- The drone stands on three feet. This blade joins the rear foot to the tail cone and keeps the pusher propeller off the ground.
- Datum: centre of the flat seat inside the tail cone's belly; y aft, z up.
- Seat: pocket 76.6 mm long, its ends leaning 12° with the blade. The belly skin, which must run on unbroken, lies 8.4 mm below the seat at the front and 4.9 mm at the rear.
- Four M3 inserts in the seat at x ±12, y ±32.
- Foot joint: y +54, z -254, horizontal.
- A 5 mm carbon rod runs along the line between the two, from 7 mm inside the foot to 13 mm inside the cone.
- Load: 21 N upward, 10 N sideways at the foot.
- It stands in the airstream at 23 m/s.
- 60 a year.

The rod takes the bending: 10 N over 0.27 m is 2.7 N m, or about 220 MPa in 5 mm of solid carbon. The blade around it gives the rod a clean shape in the air and a wide root. It is sintered in PA12, because a raked 5.3 mm bore through some 260 mm of tapering blade can be printed but hardly drilled.

The section is an ellipse with its long axis along the flight. At the foot it is 7.5 x 18 mm, which leaves 1.1 mm of wall beside the bore. At the top it grows to 11 x 56 mm, to spread into the root.

The root is cut from the same surface as the belly, so it closes the pocket flush. Its screw heads are sunk, with 2 mm of nylon under each. The root's ends lean with the blade, so the fin slides in along its rod.

The model, in CadQuery:

```python
"""Tail fin, drawn in its place on the aircraft: y aft from the centre of gravity, z up from the ground.

The brief's datum, the centre of the seat, lies at (0, 960, 265).
"""

import math
import cadquery as cq

BOND = 0.3  # on the diameter of a bonded seat
CLEARANCE = {2: 2.4, 3: 3.4, 4: 4.5, 5: 5.5}
FUSELAGE = [
    (-600, 11, 180, 202, 191), (-580, 28, 167, 216, 191), (-540, 53, 149, 235, 193), (-500, 73, 137, 251, 197),
    (-450, 92, 126, 268, 202), (-380, 110, 118, 291, 211), (-300, 122, 117, 315, 221), (-220, 128, 118, 337, 229),
    (-130, 127, 120, 353, 236), (-50, 124, 124, 356, 241), (60, 117, 133, 352, 246), (200, 103, 156, 343, 254),
    (350, 84, 188, 334, 265), (460, 70, 211, 329, 273), (650, 54, 238, 325, 283), (820, 45, 251, 323, 288),
    (930, 41, 257, 322, 290), (1020, 37, 261, 321, 291)]
FUSELAGE_FULL = (2.15, 2.2)  # exponents of the section above and below its widest line
TAIL_END = FUSELAGE[-1][0]
TAIL_JOINT = 460
RAKE = 12
FIN_Y, FIN_SEAT_Z, FIN_SCREWS, FIN_TOP, FIN_END = 960, 265, (24, 64), (11, 56), (7.5, 18)
FOOT = (14, 110, 11)
FOOT_SOCKET = 7
FIN_ROD = (5, 0, 280)


def between(rows, y):
    """The sizes at y on a smooth curve through the rows."""
    k = max(0, min(len(rows) - 2, sum(row[0] <= y for row in rows) - 1))
    step = rows[k + 1][0] - rows[k][0]
    t = (y - rows[k][0]) / step

    def slope(i, c):
        a, b = rows[max(i - 1, 0)], rows[min(i + 1, len(rows) - 1)]
        return step * (b[c] - a[c]) / (b[0] - a[0])

    return [(1 - t) ** 2 * ((1 + 2 * t) * rows[k][c] + t * slope(k, c)) + t * t * ((3 - 2 * t) * rows[k + 1][c] + (t - 1) * slope(k + 1, c))
            for c in range(1, len(rows[0]))]


def oval(y):
    """A body's section at y."""
    half, bottom, top, mid = between(FUSELAGE, y)
    points = []
    for k in range(13):
        across, up = math.sin(math.pi * k / 12), -math.cos(math.pi * k / 12)
        n = FUSELAGE_FULL[up < 0]
        r = (abs(across) ** n + abs(up) ** n) ** (-1 / n)
        points.append(cq.Vector(half * r * across, y, mid + r * up * (top - mid if up > 0 else mid - bottom)))
    way = cq.Vector(half * math.pi / 12, 0, 0)
    left = cq.Edge.makeSpline(points, tangents=[way, way * -1], parameters=list(range(13)), scale=False)
    right = cq.Edge.makeSpline([cq.Vector(-p.x, y, p.z) for p in points[::-1]], tangents=[way * -1, way],
                               parameters=list(range(13)), scale=False)
    return cq.Wire.assembleEdges([left, right])


def stations(y0, y1):
    count = math.ceil((y1 - y0) / 30)
    return [y0 + (y1 - y0) * k / count for k in range(count + 1)]


def hull(y0, y1):
    """The fuselage from y0 to y1."""
    return cq.Solid.makeLoft([oval(y) for y in stations(y0, y1)])


rake = math.radians(RAKE)
height = FIN_SEAT_Z - FOOT[2]
foot = (0, FIN_Y + height * math.tan(rake), FOOT[2])

# The root is cut from the skin above it. Its ends lean with the blade, along which it slides in.
half, lean = FIN_SCREWS[1] / 2 + 6, 30 * math.tan(rake)
root = (
    cq.Workplane("YZ")
    .polyline([
        (FIN_Y - half, FIN_SEAT_Z), (FIN_Y - half + lean, FIN_SEAT_Z - 30),
        (FIN_Y + half + lean, FIN_SEAT_Z - 30), (FIN_Y + half, FIN_SEAT_Z)])
    .close()
    .extrude(40, both=True)
    .intersect(cq.Workplane(obj=hull(TAIL_JOINT, TAIL_END)))
)

blade = (
    cq.Workplane("XY", origin=foot)
    .ellipse(FIN_END[0] / 2, FIN_END[1] / 2)
    .workplane(offset=height)
    .center(0, -height * math.tan(rake))
    .ellipse(FIN_TOP[0] / 2, FIN_TOP[1] / 2)
    .loft(combine=False)
)

screws = (
    cq.Workplane("XY", origin=(0, FIN_Y, FIN_SEAT_Z + 1))
    .rarray(*FIN_SCREWS, 2, 2)
    .circle(CLEARANCE[3] / 2)
    .extrude(-4)
)
heads = (
    cq.Workplane("XY", origin=(0, FIN_Y, FIN_SEAT_Z - 2))
    .rarray(*FIN_SCREWS, 2, 2)
    .circle(6.4 / 2)
    .extrude(-13)
)

rod = (
    cq.Workplane(cq.Plane(origin=foot, xDir=(1, 0, 0), normal=(0, -math.sin(rake), math.cos(rake))))
    .workplane(offset=-FOOT_SOCKET)
    .circle((FIN_ROD[0] + BOND) / 2)
    .extrude(FIN_ROD[2])
)

result = root.union(blade).cut(screws).cut(heads).cut(rod)
```
